This is the shaft of a servo motor, 12,000 a year, turning at up to 4,700 rpm with 15 N m at peak and a 500 N belt pull 20 mm ahead of the mounting face. Measured rearward from that face it carries a pulley on a 19 k6 end from -40 to 0 with a 6 x 6 x 32 key centred at -20 and an M6 end thread, a 25 mm seal lip between 3.5 and 10.5, a 25 mm bearing from 14.2 to 26.2, pressed rotor packs and end rings of 25 mm bore from 35 to 131 with 4.4 mm tabs reaching in to 11 mm radius, and a 20 mm brake hub from 142 to 160 with a 6 mm key and 5 N m. A 0.5 mm shim, a 15 mm bearing from 180 to 191 and an M15 x 1 nut follow, and at 196.5 an encoder's 1:3 taper, 9 mm at its mouth, is drawn in by an M4 screw.

Every pressed ring has to slide on from one end or the other, so the diameters fall both ways from a 30 mm collar between front bearing and rotor: 25, 24 and 19 mm forward; 25, 24, 20, 19 and 15 mm rearward. Seal and front bearing share one ground length.

Stress is low. Counting only the 15.5 mm circle left under the output keyway, 15 N m gives 21 MPa. The belt's bending stress is highest at the keyway's rear end, 16 mm from the pull: 8 N m, or 22 MPa on the same circle. Plain C45 is enough, and it can be induction-hardened where the seal lip runs.

It is turned, milled and then ground between centres. Undercuts 2 mm long and 0.2 mm deep let the wheel run out at the shoulders. The rotor's 25 mm seat has one too, at the collar at 35: if it ran square into the collar, the wheel's corner would leave a radius and hold the first end ring off. The undercut leaves that 3 mm ring 1 mm of press, enough for a ring that carries no torque and lies between the collar and the first rotor pack. The ring's bore needs a 0.3 mm chamfer on the collar's side, to clear the 0.4 mm radius in the undercut's corner. The encoder's taper is ground last, with the shaft running on its bearing seats, so it is true to them.

A 4.5 mm groove takes the rotor's tabs. It lies in line with both keyways, so all three are milled from one side.

CAD program (CadQuery, mm):

```python
"""Shaft."""

import math
import cadquery as cq

PITCH = {2.5: 0.45, 3: 0.5, 4: 0.7, 6: 1}
THREAD_RELIEF = 1.6
THREAD_DEPTH = 0.65
WAVE_SEAT = 12
HOUSING_END = 174
REAR_SEAT_FLOOR = 17
FRONT_BEARING = (25, 47, 12, 32, 6.35, 10)  # 6005
REAR_BEARING = (15, 35, 11, 21.4, 6, 8)  # 6202
WAVE_H = 2.2
FRONT_BEARING_AT = WAVE_SEAT + WAVE_H
REAR_BEARING_AT = HOUSING_END + REAR_SEAT_FLOOR - REAR_BEARING[2]
NUT_THREAD = 15
SHIM_T = 0.5
SHEET, SHEETS, STACK_AT = 0.5, 180, 38
STACK_L = SHEET * SHEETS
STACK_END = STACK_AT + STACK_L
CORE_BORE = 25
CORE_FIT = 0.04
TAB_W = 4.4
TAB_PLAY = 0.1
GROOVE_FLOOR = 10.75
BALANCE_T = 3
END_D, END_L = 19, 40  # DIN 748, k6
KEY_W, KEY_L, KEY_DEPTH, KEY_AT = 6, 32, 3.5, -20  # DIN 6885 A 6 x 6 x 32
KEY_FIT = 0.03  # P9
CENTRE_THREAD = 16  # DIN 332 M6
SHOULDER_D, SHOULDER_L = 24, 2
SEAT_FIT = 0.01  # k5 under the bearings
RELIEF_L, RELIEF_DEPTH, RELIEF_R, RELIEF_ANGLE = 2, 0.2, 0.4, 15  # run-out of the grinding wheel
COLLAR_D, SPACER_D, BRAKE_SEAT_D, BRAKE_FIT, NECK_D = 30, 24, 20, 0.04, 19
SHAFT_END = 196.5
TAPER_D, TAPER_L, TAPER, TAPER_THREAD = 9, 8.5, 1 / 3, 15.5  # for the encoder
CENTRE_SINK_D, TAPER_SINK_D = 8.5, 10.2  # centres of 60 degrees at both ends
BRAKE_HUB_AT = 142
BRAKE_HUB_L = 18
BRAKE_KEY_L = 14


def lean(depth, angle):
    return depth * math.tan(math.radians(angle))


def outline(corners):
    """A face through corners (x, y) or (x, y, radius)."""
    points = [corner[:2] for corner in corners]
    face = cq.Sketch().polygon([*points, points[0]])
    for x, y, *radius in corners:
        if radius:
            face = face.vertices(cq.selectors.NearestToPointSelector((x, y, 0))).fillet(radius[0]).reset()
    return face


def tap_depths(d, grip):
    """Thread and core hole for a screw that goes grip deep."""
    return grip + 1.5 * PITCH[d], grip + 3 * PITCH[d]


FRONT_COLLAR = FRONT_BEARING_AT + FRONT_BEARING[2]
CORE_FROM, CORE_TO = STACK_AT - BALANCE_T, STACK_END + BALANCE_T + 1
REAR_SHOULDER, NUT_AT = REAR_BEARING_AT - SHIM_T, REAR_BEARING_AT + REAR_BEARING[2]
NUT_RELIEF = (NUT_AT - 0.6, NUT_AT - 0.6 + THREAD_RELIEF)
KEYWAYS = [(KEY_AT, KEY_L, END_D), (BRAKE_HUB_AT + BRAKE_HUB_L / 2, BRAKE_KEY_L, BRAKE_SEAT_D)]  # middle, length, diameter there
GROOVE_FROM, GROOVE_TO = CORE_FROM + 0.5, BRAKE_HUB_AT + 3
SHAFT_SLOTS = [*[(middle, length, KEY_W - KEY_FIT, d / 2 - KEY_DEPTH) for middle, length, d in KEYWAYS],  # middle, length, width, floor
               ((GROOVE_FROM + GROOVE_TO) / 2, GROOVE_TO - GROOVE_FROM, TAB_W + TAB_PLAY, GROOVE_FLOOR)]


def ramp(start, radius, length):
    """A chamfer from start up to a ground seat."""
    return [start, (radius, start[1] + length)]


def relief(radius, shoulder, way):
    """The undercut where a ground seat, running along way, ends at a shoulder."""
    start, slope = shoulder - way * RELIEF_L, way / lean(1, RELIEF_ANGLE)
    return [(radius, start), (radius - RELIEF_DEPTH, start + RELIEF_DEPTH * slope), (radius - RELIEF_DEPTH, shoulder, RELIEF_R)]


def shoulder_edge(d, z, way):
    return [(d / 2 - 0.3, z), (d / 2, z + way * 0.3)]


def shaft_front():
    """From the output end to the collar."""
    end, seat = END_D / 2, (FRONT_BEARING[0] + SEAT_FIT) / 2
    return [*ramp((end - 1, -END_L), end, 1), *relief(end, 0, 1), *shoulder_edge(SHOULDER_D, 0, 1),
            *ramp((SHOULDER_D / 2, SHOULDER_L), seat, 1), *relief(seat, FRONT_COLLAR, 1), *shoulder_edge(COLLAR_D, FRONT_COLLAR, 1)]


def shaft_rear():
    """From the encoder's end to the collar."""
    seat, brake, core = (REAR_BEARING[0] + SEAT_FIT) / 2, (BRAKE_SEAT_D + BRAKE_FIT) / 2, (CORE_BORE + CORE_FIT) / 2
    root = NUT_THREAD / 2 - THREAD_DEPTH
    return [(root, SHAFT_END), (NUT_THREAD / 2, SHAFT_END - THREAD_DEPTH), (NUT_THREAD / 2, NUT_RELIEF[1]),
            (root, NUT_RELIEF[1]), (root, NUT_RELIEF[0]), (seat, NUT_RELIEF[0]),
            *relief(seat, REAR_SHOULDER, -1), *shoulder_edge(NECK_D, REAR_SHOULDER, -1),
            *ramp((NECK_D / 2, BRAKE_HUB_AT + BRAKE_HUB_L + 1.5), brake, -1.5), *relief(brake, BRAKE_HUB_AT, -1), *shoulder_edge(SPACER_D, BRAKE_HUB_AT, -1),
            *ramp((SPACER_D / 2, CORE_TO + 1.5), core, -1.5), *relief(core, CORE_FROM, -1), *shoulder_edge(COLLAR_D, CORE_FROM, -1)]


TAPER_CUT = [(TAPER_D / 2, SHAFT_END), ((TAPER_D - TAPER * TAPER_L) / 2, SHAFT_END - TAPER_L)]

profile = outline([(0, -END_L), *shaft_front(), *shaft_rear()[::-1], *TAPER_CUT, (0, SHAFT_END - TAPER_L)])
shaft = cq.Workplane("XZ").placeSketch(profile).revolve(360, (0, 0, 0), (0, 1, 0))

for end, d, grip, sink_d in [(">Z", 4, TAPER_THREAD, TAPER_SINK_D), ("<Z", 6, CENTRE_THREAD, CENTRE_SINK_D)]:
    thread, core = tap_depths(d, grip)
    shaft = shaft.faces(end).workplane(origin=(0, 0, 0)).cskHole(d, sink_d, 60, depth=thread)
    shaft = shaft.faces(end).workplane(origin=(0, 0, 0)).hole(d - PITCH[d], core)

for middle, length, width, floor in SHAFT_SLOTS:
    plane = cq.Plane(origin=(0, floor, middle), xDir=(0, 0, 1), normal=(0, 1, 0))
    shaft = shaft.cut(cq.Workplane(plane).slot2D(length, width).extrude(KEY_W))

result = shaft
```
